This part is the arm of a foot pedal that works a hydraulic pump. It plugs into a socket at one end and carries a foot plate at the other.

Datum: the socket's mouth and axis.
- Socket: 20.25 mm bore, 35 mm deep. An M8 bolt enters from above, 12 mm inside the mouth, and its tip stops 3 mm short of the axis. It must keep the arm from turning or pulling out, without clamping it.
- Foot plate: centred about 190 mm out from the mouth and tilted up by 13°. It is welded on top of the arm's last 28 mm, with its underside 15 mm above the arm's axis there.
- Foot force: 360 N in normal pumping, 800 N when someone stands on it.
- The arm must slide out for transport once the bolt is removed.
- Workshop use, some damp.
- 3,000 a year.

Standing on the plate is the case to survive. At the socket's mouth it bends the arm by 800 N x 192 mm = 154 Nm. A 20 mm tube with 3.5 mm walls has a section modulus of 645 mm³, so it sees about 240 MPa, under the 355 MPa of S355.

The 20 mm outside diameter slips into the 20.25 mm bore. The socket's two ends carry the bending and the bolt carries none of it. For the bolt, one wall has an 8.5 mm hole, 23 mm from the inner end, where the bending has already dropped by a third. The price of the slip fit is play: 0.25 mm over 35 mm, tilting first one way and then the other, lets the foot plate be lifted about 3 mm.

The tube runs straight for 138 mm, bends once by 13° at a 60 mm radius and goes on for 54 mm. Three diameters of radius bend without wrinkling. The end that sits in the socket is masked when the pedal is powder coated, or the coat would use up the play. That leaves bare steel, which damp would rust fast in the socket, so this end is greased before it goes in, and again whenever the arm has been out.

The part in FreeCAD (millimetres):

```python
"""Pedal tube, along +x from its inner end, which sits 35 mm inside the socket's mouth; +y is up."""

import math

import FreeCAD as App
import Part
from FreeCAD import Vector

TUBE_HOLE = 8.5
TUBE_D = 20
PUMP_SOCKET = (-31, 4)
PUMP_BOLT = -19
PEDAL_WALL, PEDAL = 3.5, [138, (13, 60), 54]  # the wall bears a body's weight on the tread

wall = PEDAL_WALL
bolt = PUMP_SOCKET[1] - PUMP_BOLT

X, Y, Z = Vector(1, 0, 0), Vector(0, 1, 0), Vector(0, 0, 1)


def disc(radius):
    return Part.Face(Part.Wire(Part.makeCircle(radius, Vector(0, 0, 0), X)))


# Straights and an (angle, radius) bend in the xy plane, from the origin along +x.
first, (angle, radius), last = PEDAL
bend = math.radians(angle)
center = Vector(first, radius, 0)

ring = disc(TUBE_D / 2).cut(disc(TUBE_D / 2 - wall)).Faces[0]
bend_start = ring.translated(Vector(first, 0, 0))
bend_end = bend_start.rotated(center, Z, angle)

tube = ring.extrude(X * first).multiFuse([
    bend_start.revolve(center, Z, angle),
    bend_end.extrude(Vector(math.cos(bend), math.sin(bend), 0) * last),
])

# the bolt hole goes through the +y wall only
bolt_hole = Part.makeCylinder(TUBE_HOLE / 2, TUBE_D, Vector(bolt, 0, 0), Y)

result = tube.cut(bolt_hole).removeSplitter()
Part.show(result)
```
